We lift door leaves with a flat strap, 50 wide and 3 thick, wound on itself. Design the drum.

- Gearmotor shaft: 35 mm, with a key 10 wide that stands 3 mm proud over 59 mm. A shoulder lies 5 mm from the motor's face, and the shaft ends at 70 mm. An M10 thread in its end takes a retaining washer of 50 mm.
- Torque: 290 N·m rated, 520 at peak. The hanging load is about 2 kN.
- Stroke: 1,200 mm, with two turns left on the drum at the lowest point. At the top the strap must leave about 87 mm from the axis.
- The strap's end is a sewn eye.
- The deck's top lies 100 mm below the axis. Its slot there is 74 mm wide; keep within 240 mm diameter.

Two shifts, dusty air. 40 a year.

Start with the strap. A core of 145 mm with four and a quarter turns of 3 mm puts the strap 87 mm from the axis. Rims of 220 mm stand 22 mm above the fifth layer, and the 52 mm between them leaves 1 mm beside each edge.

The eye must not make a lump under the turns. It lies in a pocket 36 x 51 mm, milled into the core, on a 12 mm pin through both rims at a radius of 56. To change the strap, the load is set down and the gearmotor unbolted and lifted off the deck with its drum, because the rims stand 10 mm down in the slot with only 4 mm on each side. Then the drum is drawn off the shaft and the pin driven out; in place, the motor's case is only 5 mm behind the pin.

The strap climbs out over the pocket's mouth and its first turn crosses it, and a sharp edge there can cut a strap that holds a leaf. So the mouth is rounded to 3 mm, the strap's own thickness, corners included. The pocket ends only 0.5 mm from each rim; there the round runs out against the rim, and is dressed by hand where the cutter can't follow it.

The key decides the material. At peak, 520 N·m at 17.5 mm is 29.7 kN on 3 x 59 mm, or 168 MPa, which suits C45 better than aluminium under a load that comes and goes with every lift.

The drum is turned from bar, then slotted, drilled and milled. It is 66 mm long against 65 of shaft, so the end washer clamps the drum and not the shaft.

The part in CadQuery (millimetres):

```python
"""Hoist drum. The strap's sewn eye lies in a pocket under its turns, on a pin through both rims.

z = 0 is the end that meets the shaft's shoulder, 5 mm from the motor's face; z points away from the motor.
"""

import cadquery as cq

KEY = {14: (5, 2.3), 20: (6, 2.8), 22: (6, 2.8), 25: (8, 3.3), 30: (8, 3.3), 35: (10, 3.3), 40: (12, 3.3)}  # DIN 6885: width, depth in the hub
DRUM_D, DRUM_RIM, DRUM_W = 145, 220, 66
STRAP_T = 3  # also the radius of the pocket's mouth
STRAP_PIN, STRAP_PIN_R, STRAP_POCKET = (12, 65), 56, (51, 36, 44, 8.5)  # the pocket's length, width, floor and corners
HOIST_SHAFT_D = 35

core, rim, bore = DRUM_D / 2, DRUM_RIM / 2, HOIST_SHAFT_D / 2
length, width, floor, corner = STRAP_POCKET
key_width, key_depth = KEY[HOIST_SHAFT_D]

keyway = cq.Workplane("XY").box(bore + key_depth, key_width, DRUM_W, centered=(False, True, False))
pocket = (
    cq.Workplane("XZ", origin=(0, rim, DRUM_W / 2))
    .rect(width, length)
    .extrude(rim - floor)
    .edges("|Y")
    .fillet(corner)
)

drum = (
    cq.Workplane("XZ")
    .polyline([(bore + 1, 0), (core, 0), (core, DRUM_W), (bore, DRUM_W), (bore, 1)])
    .close()
    .revolve(360, (0, 0, 0), (0, 1, 0))
    .cut(keyway)
    .cut(pocket)
    .edges(cq.selectors.BoxSelector((-rim, core - 5, 0), (rim, rim, DRUM_W)))
    .fillet(STRAP_T)  # the mouth, so that it can't cut the strap
)
for start in (0, DRUM_W - 7):  # the rims come after the round, which runs out against them
    drum = drum.union(cq.Workplane("XY", origin=(0, 0, start)).circle(rim).circle(core / 2).extrude(7))

pin_hole = cq.Workplane("XY", origin=(0, STRAP_PIN_R, 0)).circle(STRAP_PIN[0] / 2).extrude(DRUM_W)
result = drum.cut(pin_hole)
```
